- Carries a finger's outer cuff in a hand exoskeleton and turns 65° about the middle joint. 600 a year.
- Datum: that joint's centre, x to the fingertip, y up, z across.
- Side plates have their inner faces at z = ±4.6. Three ball bearings a side (2 × 6 × 2.3 mm) run in them, at radius 32.5 (131°, 118°) and 24.7 (122°), pressed by up to 74 N.
- Each bearing sits on a shoulder screw: 1.99 mm shank, M1.6 end, 3 mm head. Past the bearing it reaches 3.4 mm inward.
- A drag link, 1.5 mm thick with a 5 mm eye, pulls or pushes with 22 N on a 2.49 mm pin at (−1, 17.5). It comes from behind and above, in the middle plane.
- The cuff has a lug 2.22 mm thick with its hole at (18.5, 17.75), and takes one M2 × 8 countersunk screw.

Six bearings, a link and a cuff meet in one small body, so it is milled from 7075-T6, then hard anodised with its round holes plugged: a coat of 0.025 mm would narrow them by as much, and the screws' shanks have only 0.01 mm of play. It is 8.8 mm wide, which leaves 0.2 mm to each side plate.

Each bearing's inner ring is clamped against a 3 mm boss, 0.15 mm high, so the outer ring turns free of the body. The shank enters a 2 mm mouth 1.65 mm deep, which takes the bearing load off the thread.

The drag link swings in a 2 mm slit, open below. That slit sets the screws' depth: their tips stop 0.15 mm short of it. The link's pin is pressed into a 2.47 mm hole through both halves and needs no clip.

At the front a 2.3 mm fork takes the cuff's lug. One prong is countersunk and the other tapped, so a single screw draws both onto the lug and comes out when the cuff is exchanged.

CAD program (build123d, mm):

```python
"""Front follower."""

import math
from build123d import *

PIP_TRACKS = ((32.5, (131, 118)), (24.7, (122,)))
FRONT_W = 8.8
AXLE_HOLE = 2
AXLE_MOUTH = 1.65
AXLE_SCREW = 1.6
AXLE_HEAD = 3
BOSS_H = 0.15
DRAG_PIN_HOLE = 2.47
DRAG_PIN = (-1, 17.5)
DRAG_SLIT = 2
SEAT_Y, RAIL_H = 15, 5.5  # y of the underside, on which the cuff seats, and height of the cuff's lug
LUG_Y = SEAT_Y + RAIL_H / 2
FORK, LUG_ROOM, LUG_END = 2.3, 3.8, 3.5  # the fork opens LUG_ROOM behind the lug's hole and ends LUG_END ahead of it
FRONT_LUG_X = 18.5
SIDES = (Rot(X=180), Location())  # of a digit: toward the thumb, toward the little finger


def polar(r, angle):
    return r * math.cos(math.radians(angle)), r * math.sin(math.radians(angle))


def outline(*corners):
    """A face inside corners (x, y) or (x, y, radius)."""
    with BuildSketch() as sketch:
        with BuildLine():
            FilletPolyline([c[:2] for c in corners], radius=[c[2] if len(c) > 2 else 0 for c in corners], close=True)
        make_face()
    return sketch.sketch


def turned(*profile):
    """A round piece about z from its (radius, z) corners."""
    with BuildPart() as part:
        with BuildSketch(Plane.XZ):
            Polygon(*profile, align=None)
        revolve(axis=Axis.Z)
    return part.part


def axles(tracks):
    return [polar(r, angle) for r, angles in tracks for angle in angles]


def lug_screw_room(width):
    """Countersunk and clear in one prong, tapped M2 in the other."""
    return turned((0, -width / 2), (2.25, -width / 2), (1.05, 1.2 - width / 2), (1.05, 0), (1, 0), (1, width / 2), (0, width / 2))


DRAG_SLOT = Pos(*DRAG_PIN) * Rot(Z=-31) * Pos(0, 3.6)  # floor of the slit that the drag link swings in


def front_side():
    end = FRONT_LUG_X + LUG_END
    return outline((-26.8, 22.3, 2.2), (-16.2, 21.3, 3.2), (-14.2, 17.6, 2.4), (-5, 22.5, 3.2), (-3.8, SEAT_Y, 1.5), (end, SEAT_Y, 1), (end, 21, 3), (10.5, 35, 22), (-14.3, 35, 26))


with BuildPart() as part:
    extrude(front_side(), amount=FRONT_W / 2, both=True)
    with Locations(axles(PIP_TRACKS)):
        Cylinder(AXLE_HEAD / 2, FRONT_W + 2 * BOSS_H)
        Hole(AXLE_SCREW / 2)
    with Locations([Pos(*at) * side * Pos(0, 0, FRONT_W / 2 + BOSS_H) for at in axles(PIP_TRACKS) for side in SIDES]):
        Hole(AXLE_HOLE / 2, AXLE_MOUTH)
    with Locations(DRAG_PIN):
        Hole(DRAG_PIN_HOLE / 2)
    add(Pos(FRONT_LUG_X, LUG_Y) * lug_screw_room(FRONT_W), mode=Mode.SUBTRACT)
    with Locations(DRAG_SLOT * Pos(0, -15)):
        Box(80, 30, DRAG_SLIT, mode=Mode.SUBTRACT)
    with Locations(Pos(FRONT_LUG_X - LUG_ROOM + 40, 25)):
        Box(80, 30, FORK, mode=Mode.SUBTRACT)

result = part.part
```
